An LCD has to be held above the mains parts of a meter, and its holder also screens those parts. Datum: centre of the glass, z = 0 on the main board's top, +y toward the pins.

- Glass: 46 x 39 mm, underside at z 20, taped down. Its 22 pins run downward at y 19.65, between x -21 and 21.
- Main board: free landing spots at x ±23.5, y -13 and 5, each 1.5 x 5.
- Display board: top at z 16, 1 thick, with 2 mm holes at x ±22, y 15.5.
- Converter: keep 17.5 x 31 clear up to the glass, centred at (13.25, -4.25).
- Cover: 50 wide and 42 long (y) inside, centred on the glass, its ledge at z 22.

It carries the glass and light finger pressure through the window. Flame-rated; 100,000 a year.

The job is a tray on legs, moulded in PC V0 for insulation and flame rating. All of it draws in one direction, so the mould has no slides.

The floor is 1 mm thick, from z 19 to 20, and is cut away only over the converter; elsewhere it screens the mains parts. A rim about 1.1 mm thick rises 1.3 mm round three sides of the glass with 0.15 mm of play. The fourth side is open for the pins.

Four legs, 1.5 x 5 mm at the root, reach down to 0.1 mm above the main board, so a firm press on the glass ends in that board and not in the pins. Two 3 mm pegs rest on the display board, and their 1.8 mm tips enter its holes. They place the glass against the pin holes before soldering.

The part in CadQuery (millimetres):

```python
"""LCD frame. The brief's datum lies at (0, 3, 5.6) here."""

import cadquery as cq

SIDES = (-1, 1)
NOSE_Y = 3
DRAFT = 1
GLASS = (46, 39)
GLASS_Z = 25.6
FRAME_Z, FRAME_PEGS, FRAME_LEGS = GLASS_Z - 1, [(s * 22, 18.5) for s in SIDES], [(s * 23.5, y) for s in SIDES for y in (-10, 8)]
BOARD_X = 24.3
MAIN_Z, MAIN_T, DISPLAY_Z, DISPLAY_T = 4, 1.6, 20.6, 1
MAIN_TOP, DISPLAY_TOP = MAIN_Z + MAIN_T, DISPLAY_Z + DISPLAY_T
CONVERTER, CONVERTER_ROOM = (13.25, -1.25), (17.6, 31.1)


def pad(size, z0, z1, *places, r=0, draft=DRAFT):
    """A drafted boss, round or oblong, of that size at z0 and narrowing toward z1."""
    outline = cq.Sketch().push(places)
    if not isinstance(size, tuple):
        outline = outline.circle(size / 2).reset()
    else:
        outline = outline.rect(*size).reset()
        if r:
            outline = outline.vertices().fillet(r).reset()
    boss = cq.Workplane("XY").placeSketch(outline).extrude(abs(z1 - z0), taper=draft)
    if z1 < z0:
        boss = boss.mirror("XY")
    return boss.translate((0, 0, z0))


result = (
    pad((2 * BOARD_X, GLASS[1]), FRAME_Z, GLASS_Z + 1.3, (0, NOSE_Y - 1.3), r=1)
    .cut(pad((GLASS[0] + 0.3, GLASS[1] + 0.3), GLASS_Z + 1.3, GLASS_Z, (0, NOSE_Y)))
    .cut(pad(CONVERTER_ROOM, FRAME_Z, GLASS_Z, CONVERTER, r=0.5))  # headroom
    .union(pad((1.5, 5), FRAME_Z, MAIN_TOP + 0.1, *FRAME_LEGS, draft=0.5))
    .union(pad(3, FRAME_Z, DISPLAY_TOP, *FRAME_PEGS))
    .union(pad(1.8, DISPLAY_TOP, DISPLAY_Z - 0.6, *FRAME_PEGS, draft=2))
)
```
